Between the spinning discs of a turbopump's drag section, fixed spiral channels must lead gas inward over their upper face and outward over their lower one, at up to some millibar. The rotor arrives in one piece, so two of these parts close round it from opposite sides to make a stage; three stages take 9,000 a year. From the stage's mid-plane, the Ø103 disc faces lie 2.75 above and below and can rise 0.3 in a shock, the disc hubs are Ø26, the neighbouring stages bear at 4 above and below outside Ø112, and the body's bore is Ø124; two Ø3 dowels, opposite each other at radius 59, pass all the stages, whose joints cross at 90° and lie 45° from the dowels, while the rotor turns clockwise seen from above.

The height is shared out from the 5.5 between discs. A running gap of 0.5 on each side still leaves 0.2 after a shock. Vanes 1.4 high on both faces then leave a web of 5.5 − 2 × (0.5 + 1.4) = 1.7.

Each full stage has ten spiral vanes a face, 3 wide. The web stops at Ø32, so gas can turn round the Ø26 hub to the lower face. Outside Ø112 an 8 high rim bears on the next stage and sets the pitch.

The vanes run across the joint, and a slit there would let gas leak back between the faces. The joint face therefore lies exactly on the centre line, and the halves butt. Each half has two dowel holes, 45° from its joint. Only one is used in any position, but with both the same part fits every layer, whichever way its joint runs.

Halves are milled from 6061-T6 plate, as the channels are open to a cutter from either face.

The model, in OpenSCAD:

```openscad
// Drag stator. Half a stator, which butts against the other: the upper spirals pump inward, the lower ones outward.

$fn = 240;
eps = 0.01;

PLAY = 0.1;  // on the diameters of the stack
BODY_D = 159.5;
CORNERS = [45, 135];
STACK_D = 112;
BORE_D = 124;
DRAG_PITCH = 8;
DRAG_GAP = 0.5;
DRAG_BORE = 32;
DISC_T = 2.5;
DRAG_D = BORE_D - PLAY;  // the halves are pushed together, and the stack's load keeps them so
VANES = 10;
VANE_T = 3;
VANE_H = 1.4;
VANE_R = 33;
VANE_SHIFT = 18;
VANE_START = 20;
VANE_END = 150;
VANE_PHASE = 15;
DRAG_WEB = DRAG_PITCH - DISC_T - 2 * (DRAG_GAP + VANE_H);
DOWEL_D = 3;
DOWEL_R = 59;

function polar(r, angle) = [r * cos(angle), r * sin(angle)];

module ring(d1, d2, z, height) {
    translate([0, 0, z])
        linear_extrude(height)
            difference() {
                circle(d = max(d1, d2));
                circle(d = min(d1, d2));
            }
}

module halve() {
    intersection() {
        children();
        translate([-BODY_D / 2, 0, -BODY_D / 2])
            cube(BODY_D);
    }
}

// Outline of one raised vane: an arc with round ends
module vane() {
    mirror([0, 1])
        rotate(VANE_PHASE)
            translate([VANE_SHIFT, 0])
                polygon(concat(
                    [for (a = [VANE_START:2:VANE_END]) polar(VANE_R + VANE_T / 2, a)],
                    [for (b = [10:10:170]) polar(VANE_R, VANE_END) + polar(VANE_T / 2, VANE_END + b)],
                    [for (a = [VANE_END:-2:VANE_START]) polar(VANE_R - VANE_T / 2, a)],
                    [for (b = [10:10:170]) polar(VANE_R, VANE_START) + polar(VANE_T / 2, VANE_START + 180 + b)]
                ));
}

module vanes() {
    linear_extrude(DRAG_WEB / 2 + VANE_H)
        for (i = [0:VANES - 1])
            rotate(i * 360 / VANES)
                vane();
}

halve()
    difference() {
        union() {
            ring(STACK_D, DRAG_D, -DRAG_PITCH / 2, DRAG_PITCH);
            ring(DRAG_BORE, STACK_D + 1, -DRAG_WEB / 2, DRAG_WEB);
            for (side = [0, 180])
                rotate([side, 0, 0])
                    vanes();
        }
        for (angle = CORNERS)
            translate(polar(DOWEL_R, angle))
                cylinder(d = DOWEL_D, h = DRAG_PITCH + 2 * eps, center = true);
    }
```
